- Swinging arm of a welding clamp; presses a contact block on sheet metal.
- Datum: pivot axis and centre plane, clamp shut (mm).
- Pivot shaft: 16 mm squares standing on edge, from 17 to 27 each side of the centre plane. Caps hold the arm from below, with M6 screws 15 in front of and behind the axis, 22 off the centre plane.
- Contact block: seat 15 above the axis, 23.5 to the left. Dowels 6 H7 at 90 and 110 forward, M6 clearance at 80 and 100.
- The clamp's head, 33 wide, stands between the squares. Its back is a 30 mm radius about a point 34.5 behind and 18.5 above the axis. The arm swings up and back 120° over it.
- The clamp's body, below the head, is 50 wide. Its top is 25 below the axis.
- Load: 4 kN upward, 95 forward, at the block.
- Weld spatter. 800 arms a year.

The load lies 1.5 mm outside the left-hand square's middle, so the left leg carries practically all of it. The legs are 10 mm thick and 22 mm high. At the end of the throat, 31 mm forward, that gives 4.1 kN × 64 mm on 807 mm³, or 330 MPa. This calls for alloy steel. The arm is milled from 42CrMo4 and phosphated.

A fork is needed to pass the head. Its bridge starts 70 mm forward, which clears the head's back by nearly 7 mm at 120°. The bridge is 12 mm thick and joins the legs. The legs slope at the back, which clears the top of the body by just over 1 mm at 120°.

The pad is 16 mm wide and runs on from the left leg to 117 mm, with a taper where it steps outward. All four holes go straight through it.

Each leg has a V that sits on the upper half of the square, so the joint has no play once the caps are tight. The M6 threads beside it are 10 mm deep.

The V's root is a weak spot. The leg is 22.5 mm high above it, and if the whole moment gets that far, 4.1 kN × 95 mm on 840 mm³ gives 460 MPa, with the root in tension. Quenched and tempered 42CrMo4 bears that once, but repeated clamping can start a crack at a sharp root. The root therefore has a relief 2.4 mm in diameter, centred 10.3 mm above the axis. This lowers the peak stress, but a notch remains, and repeated clamping at full load may still crack it in time. An endurance test at 4 kN has to settle that before the arm goes into production.

The part in CadQuery (millimetres):

```python
"""Arm."""

from math import radians, sqrt, tan
import cadquery as cq

SQUARE, LEG_IN, LEG_OUT, ARM_LOW, ARM_TOP, ARM_BOSS = 16, 17, 27, 15, 37, 21
REACH, BRIDGE_IN, BRIDGE_OUT, PAD_Y, PAD_W, PAD_TAPER = 117, 70, 82, -23.5, 16, 12.5
ARM_SHOULDER, ARM_BACK_R, ARM_THROAT_R, ARM_R = 13, 12, 10, 5
WINDOW_R = 3
PAD_DOWELS, PAD_SCREWS = (110, 90), (100, 80)
ARM_SCREW_X = 15
VEE_RELIEF, VEE_RELIEF_Z = 2.38, 10.3  # rounds the V's root, which is in tension


def outline(*corners):
    """A polygon; a third number rounds that corner."""
    points = [corner[:2] for corner in corners]
    sketch = cq.Sketch().polygon([*points, points[0]])
    for x, y, radius in (corner for corner in corners if len(corner) == 3):
        sketch = sketch.vertices(cq.selectors.NearestToPointSelector((x, y, 0))).fillet(radius).reset()
    return sketch


LEG_Y = (LEG_IN + LEG_OUT) / 2


def arm_side():
    return outline((ARM_BOSS, 0), (ARM_BOSS, ARM_SHOULDER, ARM_BACK_R), (ARM_BOSS + ARM_SHOULDER - ARM_TOP, ARM_TOP, ARM_BACK_R), (-REACH, ARM_TOP),
                   (-REACH, ARM_LOW), (-ARM_BOSS, ARM_LOW, ARM_THROAT_R), (-ARM_BOSS, 0))


def arm_plan():
    inner, outer = PAD_Y + PAD_W / 2, PAD_Y - PAD_W / 2
    return outline((ARM_BOSS, -LEG_OUT), (ARM_BOSS, -LEG_IN), (-BRIDGE_IN, -LEG_IN, WINDOW_R), (-BRIDGE_IN, LEG_IN, WINDOW_R), (ARM_BOSS, LEG_IN), (ARM_BOSS, LEG_OUT),
                   (-BRIDGE_OUT, LEG_OUT, ARM_R), (-BRIDGE_OUT, inner, ARM_R), (-REACH, inner), (-REACH, outer), (-BRIDGE_IN, outer), (PAD_TAPER - BRIDGE_IN, -LEG_OUT, ARM_R))


def arm_body():
    side = cq.Workplane("XZ").placeSketch(arm_side()).extrude(2 * LEG_OUT, both=True)
    return cq.Workplane("XY").placeSketch(arm_plan()).extrude(ARM_TOP).intersect(side)


# V seat and its relief
vee = cq.Workplane("XZ").polygon(4, SQUARE * sqrt(2)).extrude(2 * LEG_OUT, both=True)
relief = cq.Workplane("XZ").center(0, VEE_RELIEF_Z).circle(VEE_RELIEF / 2).extrude(2 * LEG_OUT, both=True)
arm = arm_body().cut(vee).cut(relief)

# Reamed dowel holes and plain screw holes, from the underside of the pad
underside = cq.Workplane(cq.Plane(origin=(0, 0, ARM_LOW), xDir=(1, 0, 0), normal=(0, 0, -1)))
arm = (
    arm.copyWorkplane(underside)
    .pushPoints([(-x, -PAD_Y) for x in PAD_DOWELS])
    .cskHole(6, 6.6, 90)
    .pushPoints([(-x, -PAD_Y) for x in PAD_SCREWS])
    .hole(7)
)

# M6 holes in the feet: thread 10 deep, drilled 5 to 12
tapped = (
    cq.Workplane("XZ")
    .polyline([(0, 0), (3, 0), (3, 10), (2.5, 10), (2.5, 12), (0, 12 + 2.5 / tan(radians(70)))])
    .close()
    .revolve(360, (0, 0), (0, 1))
)
for sx in (-1, 1):
    for sy in (-1, 1):
        arm = arm.cut(tapped.translate((sx * ARM_SCREW_X, sy * LEG_Y, 0)))

result = arm
```
